Infrared sensors under a robot watch for stair edges, and each needs a mount that fixes where it looks. The datum is the underside of the floor plate, with X along the sensor's heading.

- The sensor's middle sits at X = 0, 14 mm below the plate, and looks 22 degrees down.
- It has a flat back and two 3.2 mm holes, 37 mm apart across the heading.
- Its lead leaves the middle of the back and rises through the plate at X = −11. A snap bush there, 13 mm across, stands 2 mm below the plate.
- The plate offers two M3 threads at X = −19, 17 mm either side.
- Nothing may hang lower than 38 mm.
- The only load is the sensor's own few grams, plus jolts from sills.
- 300 a year, all alike.

With almost no load, the angle is what matters. A sintered PA12 block gives the 22 degree face directly, without a bend to set or a tool to buy.

The face is 46 mm wide, enough for both sensor holes. Behind each hole stands a solid cheek, so a 2.9 mm tapping screw gets a pilot 9.5 mm deep. Between the cheeks an 18 mm slot lets the lead pass and clears the bush. A strip at the back joins them, so the holder stays one piece.

The foot is 3 mm thick and runs back past the two M3 screws, which are driven from below behind the cheeks. The block ends 21 mm under the plate, well inside the limit.

CAD program (FreeCAD, mm):

```python
"""Floor sensor holder. It hangs under the base plate; X is its heading, and the lead rises between its two cheeks."""

import math
import FreeCAD as App
import Part
from FreeCAD import Vector

CLIFF_PITCH, CLIFF_DIP, CLIFF_DROP, CLIFF_WAY, CLIFF_SCREWS = 37, 22, 14, -11, [(-19, 17), (-19, -17)]
CLEAR = {3: 3.4, 4: 4.5, 5: 5.5, 6: 6.6}


def tan(angle):
    return math.tan(math.radians(angle))


def holes(part, places, diameter, depth=None):
    """Holes in the part being built: through, or blind from each place along its -Z."""
    hole = Part.makeCylinder(diameter / 2, depth or 60, Vector(0, 0, -depth if depth else -30))
    return part.cut([hole.transformed(place.toMatrix()) for place in places])


CLIFF_FACE = App.Placement(Vector(0, 0, -CLIFF_DROP), App.Rotation(Vector(0, 1, 0), 90 + CLIFF_DIP))

foot = -CLIFF_DROP - 7
width = CLIFF_PITCH + 9
outline = [(CLIFF_DROP * tan(CLIFF_DIP), 0), (-26, 0), (-26, -3), (-12, -3), (-12, foot), (-7 * tan(CLIFF_DIP), foot)]
profile = Part.makePolygon([Vector(x, -width / 2, z) for x, z in outline + outline[:1]])
holder = Part.Face(profile).extrude(Vector(0, width, 0))
holder = holder.cut(Part.makeBox(40, 18, -foot, Vector(CLIFF_WAY - 9, -9, foot)))
holder = holes(
    holder,
    [CLIFF_FACE * App.Placement(Vector(0, hand * CLIFF_PITCH / 2, 0), App.Rotation()) for hand in (1, -1)],
    2.3,
    9.5,
)
holder = holes(holder, [App.Placement(Vector(x, y, 0), App.Rotation()) for x, y in CLIFF_SCREWS], CLEAR[3])

result = holder.removeSplitter()
Part.show(result)
```
